One finger of a parallel gripper, sliding 3.26 mm across the bore. The datum is the middle of its roller tracks; distances are in mm.

- Rollers: 2.5 across, crossed at 45 degrees, two rows at ±4.8 up, each 12.9 long and rolling half the finger's travel. Plates 3.3 wide and 0.6 thick, on M1.6 screws with 0.5 heads, close both ends and must not turn.
- Guide channel: 10 wide, floor 2.6 behind.
- Lever end: 3 round, 3 thick, centred 1.4 behind.
- The other finger's side starts 8.97 inward when closed; the cover is 9.2 outward when open.
- Cover collar: grips 6.0 to 7.5 ahead.
- Jaws: tip 23.5 ahead, gripping face 1.65 inward, M3 screws 4 and 11.5 from the tip.

Grip is 78 N either way, 27.5 ahead. Dusty air outside. 8,000 a year.

The rollers need hard tracks and the jaws a stiff post, so both are one piece of 420 stainless, milled from bar, hardened and ground.

The base is 15.8 long and 9.3 wide. A slot 3.4 wide and 0.4 deep across each end keeps the plate from turning, and leaves 15.0 between plates. The 12.9 row then has 2.1 of room and needs 1.63. Plates and screw heads end 8.6 from the middle, inside both limits.

The tracks are flat-sided Vs with relief slots for the grinding wheel. Between them a pocket 3.1 wide, 4.6 high and 3.1 deep takes the lever.

The post is 6.5 × 8, with M3 threads right through, so jaws fit on either side. The collar's groove, 0.8 deep, leaves 4.9 × 6.4. That is the weakest section, with its corners rounded: 78 × 21.5 / 23.9 = 70 MPa before the notch effect, which is low for hardened steel. But the groove's floor corners are drawn sharp, and hardened steel cracks from such corners: they must get a 0.2 radius, to which the soft collar yields. The notch then raises the stress at most 3 times, to 210 MPa, which is still low.

CAD program (FreeCAD, mm):

```python
"""Finger. Slide base and post in one, about the middle of its raceways; the post lies toward +y.

Ahead is -x and outward is +y. LENGTH and the sizes named _AT run from the gripper's rear face, 43.8 behind that middle.
"""

import FreeCAD as App
import Part
from FreeCAD import Vector
from math import radians, sqrt, tan

LENGTH = 67.3
LEAD_IN = 0.3
PITCH = {1.6: 0.35, 2.5: 0.45, 3: 0.5, 4: 0.7, 5: 0.8}
CORE = {1.6: 1.25, 2.5: 2.05, 3: 2.5, 4: 3.3, 5: 4.2}
DRILL_POINT = 140
PIVOT_Y = 10.6
ROLLER_D = 2.5
RACE_AT, RACE_Z = 43.8, 4.8
PRELOAD = 0.002  # each finger's rollers are picked in steps of 0.001 to be this much larger than their raceways
RACE_APEX = (ROLLER_D - PRELOAD) / sqrt(2)
RELIEF_W, RELIEF_DEPTH = 0.8, 1.7  # a slot in each raceway's root clears the rollers' edges and the grinding wheel
ROOT_R = 0.5  # fillet where the post meets the base
MID_GAP, POST_W, POST_H, POST_EDGE, TIP_EDGE = 17.9, 6.5, 8, 0.2, 0.15  # with the levers' play taken up, the gap is 14.9 closed and 20.9 open
JAW_M, JAW_LEAD_IN, JAW_HOLES_AT = 3, 0.15, (LENGTH - 4, LENGTH - 11.5)  # M3 for the user's jaws
POST_Y = (MID_GAP + POST_W) / 2 - PIVOT_Y
BASE_L, BASE_W, BASE_AT, BASE_END_AT = 15.8, 9.3, 41.4, 46.3  # the roller rows reach neither stopper within the stroke
POCKET_W, POCKET_L, POCKET_R, POCKET_DEPTH = 3.1, 4.6, 0.8, 3.1
COLLAR_AT, COLLAR_W, COLLAR_DEPTH, COLLAR_R = 49.8, 1.5, 0.8, 1  # groove for the cover
KEYWAY_W, KEYWAY_DEPTH = 3.4, 0.4  # a slot across each end of the base keeps its stopper from turning
RACE_L = BASE_L - 2 * KEYWAY_DEPTH
STOPPER_M = 1.6
STOPPER_THREAD = 3
SIDES = (1, -1)


def bar(start_at, end_at, y, width, height, radius=0):
    """A bar along x between two distances from the rear face, centred on y and z = 0, with its long edges rounded."""
    block = Part.makeBox(end_at - start_at, width, height, Vector(RACE_AT - end_at, y - width / 2, -height / 2))
    if radius:
        block = block.makeFillet(radius, [e for e in block.Edges if e.BoundBox.XLength > (end_at - start_at) / 2])
    return block


def inner_edges(shape, at):
    """The edges that lie in the base's face at that distance, inside its outline."""
    edges = []
    for e in shape.Edges:
        c = e.CenterOfMass
        if abs(c.x - (RACE_AT - at)) < 1e-4 and abs(c.y) < BASE_L / 2 - 0.1 and abs(c.z) < BASE_W / 2 - 0.1:
            edges.append(e)
    return edges


def point_length(d):
    return d / 2 / tan(radians(DRILL_POINT / 2))


def core_depth(m, thread):
    """How deep the full diameter of a tap drill goes."""
    return round(thread + 1.5 * PITCH[m] + 0.1, 1)


def bored(x, outline):
    """The room of a hole along y at that x: (radius, y) of each corner of its outline."""
    points = [Vector(x + r, y, 0) for r, y in outline]
    face = Part.Face(Part.makePolygon(points + points[:1]))
    return face.revolve(Vector(x, 0, 0), Vector(0, 1, 0), 360)


def tapped(m, thread, lead_in=0.2):
    """The outline of a tapped hole: (radius, depth) of each corner."""
    core, depth = CORE[m], core_depth(m, thread)
    return [
        (0, 0),
        (m / 2 + lead_in, 0),
        (m / 2, lead_in),
        (m / 2, thread),
        (core / 2, thread),
        (core / 2, depth),
        (0, depth + point_length(core)),
    ]


def raceway(side):
    """A V raceway across y in the base, about the roller line at x = 0."""
    shoulder = RACE_APEX - RELIEF_W / 2
    half = [(RACE_APEX, 0), (RELIEF_W / 2, shoulder), (RELIEF_W / 2, RELIEF_DEPTH)]
    points = [Vector(x, -BASE_L / 2, side * (RACE_Z - z)) for x, z in half + [(-x, z) for x, z in half[::-1]]]
    return Part.Face(Part.makePolygon(points + points[:1])).extrude(Vector(0, BASE_L, 0))


base = bar(BASE_AT, BASE_END_AT, 0, BASE_L, BASE_W)
post = bar(BASE_END_AT, LENGTH, POST_Y, POST_W, POST_H, POST_EDGE)
post = post.makeChamfer(TIP_EDGE, [e for e in post.Edges if abs(e.CenterOfMass.x - (RACE_AT - LENGTH)) < 1e-4])
finger = base.fuse(post).removeSplitter()
finger = finger.makeFillet(ROOT_R, inner_edges(finger, BASE_END_AT))

collar_end_at = COLLAR_AT + COLLAR_W
collar = bar(COLLAR_AT, collar_end_at, POST_Y, POST_W + 1, POST_H + 1)
collar = collar.cut(bar(COLLAR_AT, collar_end_at, POST_Y, POST_W - 2 * COLLAR_DEPTH, POST_H - 2 * COLLAR_DEPTH, COLLAR_R))
finger = finger.cut(collar)

for side in SIDES:
    finger = finger.cut(raceway(side))

finger = finger.cut(bar(BASE_AT, BASE_AT + POCKET_DEPTH, 0, POCKET_W, POCKET_L, POCKET_R))
finger = finger.makeChamfer(LEAD_IN, inner_edges(finger, BASE_AT))

for side in SIDES:
    keyway = Part.makeBox(KEYWAY_W, KEYWAY_W, 2 * BASE_W, Vector(-KEYWAY_W / 2, -KEYWAY_W / 2, -BASE_W))
    keyway.translate(Vector(0, side * (RACE_L + KEYWAY_W) / 2, 0))
    finger = finger.cut(keyway)

for at in JAW_HOLES_AT:
    low, high = POST_Y - POST_W / 2, POST_Y + POST_W / 2
    finger = finger.cut(bored(RACE_AT - at, [
        (0, low),
        (JAW_M / 2 + JAW_LEAD_IN, low),
        (JAW_M / 2, low + JAW_LEAD_IN),
        (JAW_M / 2, high - JAW_LEAD_IN),
        (JAW_M / 2 + JAW_LEAD_IN, high),
        (0, high),
    ]))

for side in SIDES:
    outline = [(r, side * (RACE_L / 2 - depth)) for r, depth in tapped(STOPPER_M, STOPPER_THREAD, 0.1)]
    finger = finger.cut(bored(0, outline))

result = finger.removeSplitter()
Part.show(result)
```
